We need 40,000 a year of the first gear in a toy-sized drive, fixed on a brushed motor's shaft. Measure back from the shaft's end. The shaft is 2 mm and smooth, except for a fine knurl of 2.06 mm over its crests between 4.4 and 6.6 mm; the motor's boss begins at 7.8 mm. The mate is a 24-tooth crown gear of module 0.5, whose teeth lie 0.2 to 1.25 mm back, with tips 1.65 mm and roots 2.7 mm from the shaft's axis, and the reduction is 3:1. Another gear passes 2.8 mm from the axis on the opposite side. The motor turns at up to 12,500 rpm and gives 0.003 N m at stall.

Three to one against 24 teeth means 8 teeth, which is very small round a 2 mm shaft. Acetal moulds such teeth cleanly and runs quietly on the crown gear.

Shifted by +0.3, the roots lie at 1.48 mm radius and leave 0.49 mm of wall over the bore. The tips, shortened so that they keep a land, reach 2.55 mm: 0.15 mm clear of the crown's roots and 0.25 mm clear of the passing gear.

That thin wall must not carry the press fit. The teeth take the first 4.2 mm, on smooth shaft, where the 1.98 mm bore is only 0.02 mm tight. Behind them a hub of 4.2 mm diameter and 2.4 mm length grips the knurl with 1.1 mm of wall. A lead-in at the hub's end starts the press. The whole is 6.6 mm long and stops 1.2 mm short of the motor's boss.

CAD program (FreeCAD, mm):

```python
"""Pinion. z = 0 is the end of the motor's shaft. The thick hub grips the knurl; the thin wall under the teeth lies on the smooth end."""

import math
import FreeCAD as App
import Part
from FreeCAD import Vector

SIDES = (-1, 1)
LEAD_IN = 0.3
MODULE = 0.5
PRESSURE = 20
BACKLASH = 0.08
ADDENDUM, DEDENDUM, SHORT_ADDENDA = 1.1, 1.35, {8: 0.8, 9: 0.9, 12: 1}  # in modules; long teeth would come to a point on the small pinions
PINION_TEETH, PINION_SHIFT, PINION_FACE, PINION_HUB_D, PINION_HUB_L, PINION_BORE = 8, 0.3, 4.2, 4.2, 2.4, 1.98


def tan(degrees):
    return math.tan(math.radians(degrees))


def polar(radius, degrees):
    return Vector(radius * math.cos(math.radians(degrees)), radius * math.sin(math.radians(degrees)), 0)


def bore_mouth(part):
    """The edge of the bore in the part's lowest face."""
    return [e for e in part.Edges
            if isinstance(e.Curve, Part.Circle)
            and abs(e.Curve.Radius - PINION_BORE / 2) < 1e-4
            and abs(e.CenterOfMass.z + PINION_FACE + PINION_HUB_L) < 1e-4]


def spur_outline(teeth, shift):
    """Involute teeth with fully rounded roots; the first one points along +x."""
    pitch, step = MODULE * teeth / 2, 360 / teeth
    base, root = pitch * math.cos(math.radians(PRESSURE)), pitch + MODULE * (shift - DEDENDUM)
    tip = pitch + MODULE * (shift + SHORT_ADDENDA.get(teeth, ADDENDUM))
    thickness = MODULE * (math.pi / 2 + 2 * shift * tan(PRESSURE)) - BACKLASH / 2

    def roll(radius):
        return math.acos(min(base / radius, 1))

    def half_angle(radius):
        return math.degrees(thickness / (2 * pitch) + tan(PRESSURE) - math.radians(PRESSURE) - math.tan(roll(radius)) + roll(radius))

    foot = root  # where the root's rounding runs into the flank
    for _ in range(12):
        gap = math.radians(step / 2 - half_angle(foot))
        lean = gap + roll(foot)
        foot = (root + foot * math.sin(gap) * (1 - math.sin(lean)) / math.cos(lean)) / math.cos(gap)
    start = base if base > foot + BACKLASH / 2 else foot
    flank = (start, (start + tip) / 2, tip)
    right, left = [Part.Arc(*[polar(r, side * half_angle(r)) for r in flank]).toShape() for side in SIDES]
    tooth = [right, Part.LineSegment(*[polar(tip, side * half_angle(tip)) for side in SIDES]).toShape(), left]
    if foot < start:
        right, left = [Part.LineSegment(*[polar(r, side * half_angle(r)) for r in (foot, start)]).toShape() for side in SIDES]
        tooth = [right] + tooth + [left]
    tooth.append(Part.Arc(polar(foot, half_angle(foot)), polar(root, step / 2), polar(foot, step - half_angle(foot))).toShape())
    edges = [edge.rotated(Vector(0, 0, 0), Vector(0, 0, 1), k * step) for k in range(teeth) for edge in tooth]
    return Part.Face(Part.Wire(edges))


outline = spur_outline(PINION_TEETH, PINION_SHIFT)
bottom = Vector(0, 0, -PINION_FACE - PINION_HUB_L)
pinion = outline.extrude(Vector(0, 0, -PINION_FACE))
pinion = pinion.fuse(Part.makeCylinder(PINION_HUB_D / 2, PINION_HUB_L, bottom)).removeSplitter()
pinion = pinion.cut(Part.makeCylinder(PINION_BORE / 2, PINION_FACE + PINION_HUB_L, bottom))
pinion = pinion.makeChamfer(LEAD_IN, bore_mouth(pinion))

result = pinion
Part.show(result)
```
